- Holds four paper cups on the scale of a delivery robot. To weigh truly it may touch only the load cell.
- Datum: robot's axis and floor.
- Cups: 60 mm foot, 86 mm rim, 112 to 158 mm tall; 1.5 kg in all. They come down through 76 mm holes centred at (±54, ±54).
- Round each hole a drip lip, 79 mm across outside, hangs to z 535; the cover's underside is at z 538, with 2 mm ribs down to z 530 along x 0 and y 0.
- Load cell: 12.7 mm wide, top face z 498.7, end at y −12.5, M4 threads at y ±7.5.
- Overload stops: points at z 488.2, under each hole's centre. They must be 0.8 mm clear of the empty plate, stay clear under 1.5 kg, and take a 150 N press.
- Spilt coffee must run on into the bowl below, not stay in the cups' places.
- 15 a year.

Tall cups on a moving robot need holding well above the foot. Each stands in a well 37.5 mm deep that widens from 62 to 70 mm, following the paper's taper with a little room.

Four wells, their funnels and the web between them would be hard to cut, so the plate is powder-printed in PA12 and sealed with clear paint.

The floors are 5 mm thick with undersides at z 489, which sets the 0.8 mm gap. They are twice the web's 2.5 mm because an overload lands on a screw's point there.

Above each well a 90 mm funnel surrounds the drip lip with 5.5 mm to spare and ends 1.5 mm under the cover. Drips are caught and nothing touches. Three slots 8 mm wide drain each well. They start 14 mm out, so that the middle stays solid over its stop, and run under the cup's foot and out through the wall, which they open to 6 mm above the floor. Holes that ended inside the foot, at 30 mm, would keep coffee that runs down the cup standing round it: with a tall one, some 11 ml in the well and as much again in the funnel before it spills over. Slots that ended at the well's wall, at 31 mm, would hardly help, as its rounded corner would leave them open only 0.3 mm beside the foot. Through the wall, all runs out but what clings between cup and well.

Diagonal ribs lead the wells' load to a block on the cell. A pocket with crush ribs squares the plate on the cell before two M4 screws clamp it.

The part in build123d (millimetres):

```python
"""Cup plate. Four deep wells that follow the cups' taper, on a cross of ribs. Their funnels catch what runs through the holes above, 5.5 clear of the drip lips. It touches nothing but the load cell until an overload lands its thick floors on their stops"""

import math
from build123d import *

WALL = 2.5
SHELL = 3
TRAY_TOP = 541
CUP_PITCH = 108
PLATE_Z, PLATE_WEB_Z, PLATE_RIB_Z, WELL_FLOOR = 494, 517, 503, 5
WELL_FOOT_D = 62
WELL_MOUTH_D = 70
WELL_DEPTH = 37.5
FUNNEL_D = 90
WELL_DRAIN_D, WELL_DRAIN_R, WELL_DRAIN_END, WELL_DRAIN_H = 8, 18, 36, 6  # three slots run under the cup's foot and out through the wall, and empty each well into the bowl
CELL, CELL_Z, CELL_LOADED, CELL_FIXED = (12.7, 80), 486, (-7.5, 7.5), (47.5, 62.5)
CELL_SEAT, CELL_DEPTH, CELL_PLAY, CELL_PINCH, CELL_LEAD = 26, 4, 0.3, 0.02, 0.7  # each end of the cell lies in a pocket with a lead-in, between crush ribs
CLEAR_M4 = 4.5
UP = Align.CENTER, Align.CENTER, Align.MIN
CUT = Mode.SUBTRACT


def four(x, y, centre=(0, 0)):
    return [(centre[0] + a * x, centre[1] + b * y) for a in (1, -1) for b in (1, -1)]


def turned_to(*bearings):
    """Repeats what is drawn at the front at each of these bearings."""
    return Locations(*[Rot(0, 0, bearing) for bearing in bearings])


CUPS = four(CUP_PITCH / 2, CUP_PITCH / 2)
CELL_MIDDLE = (CELL_LOADED[0] + CELL_FIXED[1]) / 2
CELL_ENDS = CELL_MIDDLE - CELL[1] / 2, CELL_MIDDLE + CELL[1] / 2


def rods(d, z0, z1, places=((0, 0),), mode=Mode.ADD):
    with Locations(*[(x, y, min(z0, z1)) for x, y in places]):
        Cylinder(d / 2, abs(z1 - z0), align=UP, mode=mode)


def block(xs, ys, zs, mode=Mode.ADD):
    with Locations(tuple(sum(span) / 2 for span in (xs, ys, zs))):
        Box(*(abs(b - a) for a, b in (xs, ys, zs)), mode=mode)


def span(middle, half):
    return middle - half, middle + half


def outline(*corners, plane=Plane.XZ):
    """A closed sketch; a third number rounds that corner."""
    with BuildSketch(plane) as sketch:
        Polygon(*[corner[:2] for corner in corners], align=None)
        for x, y, radius in (corner for corner in corners if len(corner) == 3):
            fillet(sketch.vertices().sort_by_distance((x, y, 0))[0], radius)
    return sketch.sketch


def spun(*corners, start=90, arc=360):
    """A half section (r, z) revolved from the bearing start."""
    with BuildPart(mode=Mode.PRIVATE) as solid:
        revolve(outline(*corners, plane=Plane.XZ.rotated((0, 0, start - 90))), Axis.Z, arc)
    return solid.part


def slab(width, length, radius, z0, z1, centre=(0, 0), mode=Mode.ADD):
    with BuildSketch(Plane.XY.offset(z0)) as sketch:
        with Locations(centre):
            RectangleRounded(width, length, radius)
    extrude(sketch.sketch, z1 - z0, mode=mode)


def cell_pocket(z, way, end):
    """A pocket that opens up (way 1) or down (-1) from z, for the cell's end at this y. Its shoulder and four crush ribs locate and clock the cell"""
    inward, half = math.copysign(1, CELL_MIDDLE - end), CELL[0] / 2
    middle, mouth = end + inward * CELL_SEAT / 2, z + way * CELL_DEPTH
    slab(CELL[0] + 8, CELL_SEAT + 4, 2, *sorted((z - way * 6, mouth)), (0, middle - inward * 2))
    block(span(0, half + CELL_PLAY), (end - inward * CELL_PLAY / 2, end + inward * (CELL_SEAT + 1)), (z, mouth), CUT)
    with BuildSketch(Plane((0, middle, mouth), x_dir=(1, 0, 0), z_dir=(0, 0, -way))) as opening:
        Rectangle(CELL[0] + 2 * (CELL_PLAY + CELL_LEAD), CELL_SEAT + CELL_PLAY + 2 * CELL_LEAD)
    extrude(opening.sketch, CELL_LEAD, taper=45, mode=CUT)
    rib = spun((0, 0), (1, 0), (1, CELL_DEPTH / 2), (1 - CELL_LEAD, CELL_DEPTH), (0, CELL_DEPTH))
    with Locations(*[Location((x, y, z), (0 if way > 0 else 180, 0, 0)) for x, y in four(half + 1 - CELL_PINCH, CELL_SEAT / 2 - 3, (0, middle))]):
        add(rib)


under, seat, loaded = PLATE_WEB_Z - WALL, CELL_Z + CELL[0], [(0, y) for y in CELL_LOADED]
foot, mouth, funnel, wall = WELL_FOOT_D / 2, WELL_MOUTH_D / 2, FUNNEL_D / 2, 2
lip, rim = PLATE_Z + WELL_DEPTH, TRAY_TOP - SHELL - 1.5
outside = spun((0, PLATE_Z - WELL_FLOOR), (foot + wall, PLATE_Z - WELL_FLOOR, 2), (mouth + wall, lip - 1.5), (funnel + wall, lip + 0.5), (funnel + wall, rim), (0, rim))
inside = spun((0, PLATE_Z), (foot, PLATE_Z, 0.8), (mouth, lip, 1), (funnel, lip + 2), (funnel, rim), (0, rim))
with BuildPart() as plate:
    slab(CUP_PITCH, CUP_PITCH, 5, under, PLATE_WEB_Z)
    with turned_to(45, -45):
        block(span(0, CUP_PITCH / math.sqrt(2)), span(0, 1.5), (PLATE_RIB_Z, under))
    with Locations(*CUPS):
        add(outside)
        add(inside, mode=CUT)
        with PolarLocations(WELL_DRAIN_R, 3, 90):
            rods(WELL_DRAIN_D, PLATE_Z - WELL_FLOOR, PLATE_Z, mode=CUT)
            block((0, WELL_DRAIN_END - WELL_DRAIN_R), span(0, WELL_DRAIN_D / 2), (PLATE_Z - WELL_FLOOR, PLATE_Z + WELL_DRAIN_H), CUT)
    slab(CELL[0] + 8, CELL_SEAT + 4, 2, seat, under, (0, CELL_ENDS[0] - 2 + CELL_SEAT / 2))
    cell_pocket(seat, -1, CELL_ENDS[0])
    rods(8, seat + 6, PLATE_WEB_Z, loaded, CUT)
    rods(CLEAR_M4, seat, PLATE_WEB_Z, loaded, CUT)

result = plate.part
```
